If welding wire touches the metal case of a robot's wire feeder, up to 100 V must not pass into the steel tray below; this piece parts the two. Seen from below, with one of the feeder's feet as origin, its four M6 screws stand at x = 0 and 135 mm and y = 0 and 22 mm, each in an insulating bush of 9 mm that rises 7 mm above the tray. The case's underside covers x = −16 to 154 and y = −60 to 30. Heads of M6 screws, 10 mm wide and 6 mm high, stand up from the tray at x = −10 and 120, both at y = −26 and again at y = −70. The feeder weighs 5 kg and must stand firmly, in dust and spatter; 1,000 sets are built a year.

The feeder is screwed down hard on this piece, so it must insulate without creeping under the clamping force. A phenolic laminate plate does both, and is milled from sheet in one set-up.

The screw heads set the thickness. Two of them stand under the case, so the plate has two pockets from below, 12 mm wide and 6.5 mm deep. 8 mm of plate leaves 1.5 mm of laminate over each head, plenty for 100 V. It also hides the bushes' 7 mm in 9.2 mm holes.

The outline is 184 × 98 mm and stands out at least 4 mm past the case on every side. With the plate's edge, that makes a path of 4 + 8 = 12 mm over the surface, which matters once metal dust settles there.

On the side of the other two heads it stops at y = −64, 1 mm short of them, so they need no pockets; the path to them is 4 + 2 + 1 = 7 mm.

CAD program (FreeCAD, mm):

```python
"""Feeder insulation, drawn as seen from above; z = 0 lies on the tray.

The brief's origin is at x = -50, y = 56 here, and its x runs the other way.
"""

import FreeCAD as App
import Part
from FreeCAD import Vector

TRAY_BOLTS = [(1, x, y) for x in (40, 170) for y in (-30, 14)]
FEEDER_FEET = [(x, z) for x in (-185, -50) for z in (-78, -56)]
INSULATION_T = 8
BUSH_D = 9


def sunk(places, d, high):
    """Spot faces and counterbores, placed by their floors."""
    return [Part.makeCylinder(d / 2, high, place, Vector(0, 0, -1)) for place in places]


# bush holes
bush_holes = sunk([Vector(x, -z, INSULATION_T + 0.3) for x, z in FEEDER_FEET], BUSH_D + 0.2, INSULATION_T + 0.5)
# room for the tray's screw heads
screw_room = sunk([Vector(-x, -z, 6.5) for _, x, z in TRAY_BOLTS if z < 0], 12, 6.5)

plate = Part.makeBox(184, 98, INSULATION_T, Vector(-214, -8, 0))
plate = plate.makeFillet(5, [e for e in plate.Edges if e.BoundBox.ZLength > INSULATION_T / 2])
plate = plate.cut(bush_holes + screw_room)

result = plate
Part.show(result)
```
